On a work trolley, a small table beside the fitter holds loose parts. This is its top. Positions count from its centre, x across and y to the rear.

- Below: four upright steel tubes, 40 mm square, at x ±88 and y ±55 mm, welded on.
- Above, at the rear: a steel tray, 360 × 112 mm, centred at y +32 mm, welded on.
- Above, at the front: two 60 mm square steel tubes, centred at x −155 and x +35, both at y −58 mm, welded on.
- Load: 30 kg, which may all stand near one end.
- Hands pass along the rim all day, so it must not be sharp.
- Indoor hall; coated after welding.
- 200 a year.

Tray and tubes together cover 365 × 176 mm. A plate of 370 × 180 mm holds them: the left tube is flush with the plate's end, and the other sides keep a margin of 2 to 5 mm.

The legs end at x = 108 mm, so each end overhangs by 77 mm. With 30 kg at the very end the moment is 294 N × 0.077 m = 23 N m. Across 180 mm of 6 mm plate that is about 21 MPa, so the top needs no ribs or folded edges. Mild steel welds to its neighbours, and the laser cuts it in one pass.

The corners are rounded to 6 mm for the hands, and the rim is then broken on a mill. The plate must be held there without clamps over its edge, so it has two 6.6 mm holes at x ±88, y +55 mm. They end up above the rear legs and under the tray, where nobody sees them or loses a small part through them.

The part in FreeCAD (millimetres):

```python
"""Pedestal top."""

import FreeCAD as App
import Part
from FreeCAD import Vector

PEDESTAL_POSTS = (176, 110)
PEDESTAL_TOP = (370, 180, 6)
CLEAR = {3: 3.4, 4: 4.5, 5: 5.5, 6: 6.6, 8: 9, 10: 11}


def grid(size, centre=(0, 0)):
    """The four corners of a hole pattern."""
    return [(centre[0] + a * size[0] / 2, centre[1] + b * size[1] / 2) for b in (-1, 1) for a in (-1, 1)]


PEDESTAL_TOP_HOLES = grid(PEDESTAL_POSTS)[2:]  # they hold the plate on the mill, and end up between the rear posts and the tray
size = PEDESTAL_TOP
corner = 6
holes = PEDESTAL_TOP_HOLES
hole = CLEAR[6]

plate = Part.makeBox(*size, Vector(-size[0] / 2, -size[1] / 2, 0))
plate = plate.makeFillet(corner, [e for e in plate.Edges if e.BoundBox.ZLength > size[2] / 2])
for x, y in holes:
    plate = plate.cut(Part.makeCylinder(hole / 2, size[2] + 2, Vector(x, y, -1)))

result = plate
Part.show(result)
```
